Users lift the cuvette's holder out of the sample chamber to clean it, and it must return to within 0.3 mm and half a degree. This plate is its foot.

Take the cuvette's axis as datum, y to the back. The plate lies on a raised island, 66 wide and 82 deep, centred at y -20. Two 4 mm dowels stand 4 mm out of the island at x ±26, y 8. At (0, -48) the island has an M5 thread for a hand screw. On top stands a 32 mm square block, its foot 5 mm above the island, with M3 threads in its underside at (10, -10) and (-10, 10). Forces are a few newtons. It meets water and ethanol. Make 300 a year.

Returning to the same place calls for one round hole and one slot. The hole, reamed to 4.05 mm, fixes the position. The slot, 8 x 4.4 mm, fixes only the angle, so the spacing of the dowels needn't be exact. Its ±0.2 mm of play over 52 mm is about a quarter of a degree, and some 0.1 mm at the cuvette. That is inside the limits, so the slot can be left as the laser cuts it.

The plate is 5 mm 6061-T6, 72 x 88 mm, which overhangs the island by 3 mm all round. Corners have an 8 mm radius. It is thicker than the dowels stand high, so they stay below its top. The block's screws are countersunk from below to leave the seating face flat.

After tumbling it is black anodised, which suits wiping with ethanol and keeps reflections down near the beam.

The model, in CadQuery:

```python
"""Holder plate."""

import cadquery as cq

BOTH = (-1, 1)

TRAY_T = 5
HOLDER_SCREWS = [(s * 10, -s * 10) for s in BOTH]
DOWELS, HAND_SCREW, TRAY, TRAY_Y = [(-26, 8), (26, 8)], (0, -48), (72, 88, 8), -20

width, length, corner = TRAY

plate = (
    cq.Workplane("XY")
    .center(0, TRAY_Y)
    .rect(width, length)
    .extrude(TRAY_T)
    .edges("|Z")
    .fillet(corner)
)

# dowel hole, dowel slot and hand screw
plate = (
    plate.faces(">Z")
    .workplane(origin=(0, 0, 0))
    .pushPoints([DOWELS[0]])
    .hole(4.05)
    .pushPoints([HAND_SCREW])
    .hole(5.8)
    .pushPoints([DOWELS[1]])
    .slot2D(8, 4.4)
    .cutThruAll()
)

# holder screws, sunk from below, where the workplane's y points to -y
plate = (
    plate.faces("<Z")
    .workplane(origin=(0, 0, 0))
    .pushPoints([(x, -y) for x, y in HOLDER_SCREWS])
    .cskHole(3.6, 2 * 3.6, 90)
)

result = plate
```
